- This part takes the single bolt that holds a castor under the hollow leg of a cleanroom cart.
- Datum: the flat face where the castor's head bears, z = 0, with z upward.
- A 304 stainless disc, 4 mm thick with a central 16 mm hole, lies on that face. The castor must bear on the disc, not on this part.
- The leg stands on the disc. It is 27 × 27 mm inside, and its air holes start 64.5 mm above the disc and must stay open.
- The castor's M12 × 1.75 bolt comes from below and ends at z = 17.6 mm. It is tightened to 40 Nm.
- The part is fixed to the disc before the leg goes on, and that joint needs room inside the leg.
- No wiping liquid, isopropanol or water, may get into the leg through the bolt hole.
- Four per cart, 800 a year.

A 40 Nm bolt pulls with about 40 / (0.2 × 0.012) = 16,700 N, and 4 mm of disc has room for little more than two turns of thread. The boss adds the depth. It is turned from 304 bar, which welds to the disc.

The body is 22 mm across and 30 mm high, leaving 2.5 mm to the leg's walls for the weld bead. Its shoulder sits on the disc around the hole, so the bolt pulls it down onto metal: 16,700 / 179 mm² = 93 MPa, below the yield of 304.

A 15.6 mm spigot centres it in the 16 mm hole. The spigot is 3 mm long, so it stops 1 mm short of the castor's face.

The M12 thread is 21 mm long. The bolt engages 16.6 mm of it and cannot run out of thread. The hole is blind, with about 4 mm of steel above the drill point. Liquid could still creep round the loose spigot and under the shoulder, so the weld to the disc must run unbroken all round the body; with both, the leg stays sealed. It is tapped after welding, so heat cannot distort the thread.

The model, in build123d:

```python
"""Foot boss. Stands on the disc, inside the leg; tapped M12 after welding.
Here z = 0 is the disc's top, 4 mm above the castor's face."""

from math import radians, tan
from build123d import *

FOOT_HOLE, BOSS_D, BOSS_H, SPIGOT_PLAY, SPIGOT_H = 16, 22, 30, 0.4, 3  # a blind boss shuts each leg and takes the castor's bolt
BOLT_TAP, BOLT_DRILL, BOLT_DRILL_L = 21, 10.2, 26
DRILL_POINT = 118
BOLT_D = 12
UP = (Align.CENTER, Align.CENTER, Align.MIN)
DOWN = (Align.CENTER, Align.CENTER, Align.MAX)


def drill_point(d):
    return d / 2 / tan(radians(DRILL_POINT / 2))


def tapped_hole(d, tap_l, drill, drill_l):
    """A blind hole, from z = 0 upward."""
    with BuildPart() as hole:
        with BuildSketch(Plane.XZ):
            Polygon((0, 0), (d / 2, 0), (d / 2, tap_l), (drill / 2, tap_l), (drill / 2, drill_l), (0, drill_l + drill_point(drill)), align=None)
        revolve(axis=Axis.Z)
    return hole.part


hole = Pos(Z=-SPIGOT_H) * tapped_hole(BOLT_D, BOLT_TAP, BOLT_DRILL, BOLT_DRILL_L)
with BuildPart() as boss:
    Cylinder(BOSS_D / 2, BOSS_H, align=UP)
    Cylinder((FOOT_HOLE - SPIGOT_PLAY) / 2, SPIGOT_H, align=DOWN)
    add(hole, mode=Mode.SUBTRACT)

result = boss.part
```
